Two of these plates, 40 a year, tie a small gas cylinder to the pivot of an artificial thumb, so that the drive's force stays out of the hand's thin walls. Take the pivot, a 3.96 mm pin, as datum. The cylinder's axis runs 8.8 mm below it, and the cylinder's front face is 23 mm behind it. The cylinder's front 8 mm has flats 12 mm apart, one for each plate, with tapped M2 holes 27 mm behind the pivot and 6 mm above and below the cylinder's axis. The thumb swings between the plates, and the slot around them is 15.4 mm wide. The pivot is pulled toward the cylinder with up to 280 N, shared by the pair.

The slot leaves 1.7 mm on each side of the 12 mm gap, so the plate has to be thin and strong. I laser-cut it from 1.5 mm 304 stainless. Each plate takes 140 N, which puts 140 / (4 x 1.5) = 23 MPa on the pivot hole.

The pull is offset by 8.8 mm from the cylinder's axis, so it also bends the plate in its own plane. The outline therefore grows from a 4 mm radius nose at the pivot to 18 mm of depth at the cylinder, where the bending is greatest. At full depth the bending stress is about 140 x 8.8 / 81 mm³ = 15 MPa.

The two screw holes are 2.2 mm, for easy fitting. The pivot hole is reamed to 4 mm in a jig, because it sets the thumb's axis. The plate is symmetrical through its thickness, so one part serves both sides.

The model, in build123d:

```python
"""Chassis cheek. Two of these tie the cylinder's nose to the thumb pivot."""

from build123d import *

PIVOT_D = 4
CYLINDER_Y = -8.8
NOSE_X = -23
NOSE_L = 8
CHEEK_T = 1.5
CHEEK_W = 18
CHEEK_NOSE = 4
CHEEK_SCREW_Y = 6
PLUS_Z, MINUS_Z = Vector(0, 0, 1), Vector(0, 0, -1)


def hole(at, along, d, depth, **more):
    """A drilled hole. More: flat (bottom), ream, sink (countersink diameter), tap (thread) with tap_depth."""
    return dict(at=Vector(at), along=Vector(along), d=d, depth=depth, **more)


def drills(holes):
    """The metal that these holes take away."""
    tools = []
    for h in holes:
        point = 0 if h.get("flat") else 0.3 * h["d"]
        mouth = h.get("tap", h["d"])
        side = [(h["sink"], 0), (mouth, (h["sink"] - mouth) / 2)] if "sink" in h else [(mouth, 0)]
        side += [(mouth, h["tap_depth"]), (h["d"], h["tap_depth"])] if "tap" in h else []
        outline = Face(Wire.make_polygon([(d / 2, 0, z) for d, z in [(0, 0), *side, (h["d"], h["depth"]), (0, h["depth"] + point)]]))
        seam = PLUS_Z if abs(h["along"].Z) < 1e-6 else None
        tools.append(Plane(h["at"], x_dir=seam, z_dir=h["along"]).location * Solid.revolve(outline, 360, Axis.Z))
    return tools


CHEEK_SCREWS = [Vector(NOSE_X - NOSE_L / 2, CYLINDER_Y + way * CHEEK_SCREW_Y) for way in (1, -1)]
CHASSIS_CHEEK_HOLES = [hole((0, 0, CHEEK_T), MINUS_Z, PIVOT_D, CHEEK_T + 1.5, ream=True), *[hole(p + PLUS_Z * CHEEK_T, MINUS_Z, 2.2, CHEEK_T + 1) for p in CHEEK_SCREWS]]


def cheek_outline():
    rear, low, high = NOSE_X - NOSE_L + 0.3, CYLINDER_Y - CHEEK_W / 2, CYLINDER_Y + CHEEK_W / 2
    with BuildSketch(mode=Mode.PRIVATE) as outline:
        with BuildLine():
            nose = CenterArc((0, 0), CHEEK_NOSE, -55, 155)
            FilletPolyline(nose @ 1, (NOSE_X, high), (rear, high), (rear, low), (NOSE_X + 2, low), nose @ 0, radius=1.5)
        make_face()
    return outline.sketch


with BuildPart() as cheek:
    extrude(cheek_outline(), CHEEK_T, dir=PLUS_Z)
    add(drills(CHASSIS_CHEEK_HOLES), mode=Mode.SUBTRACT)

result = cheek.part
```
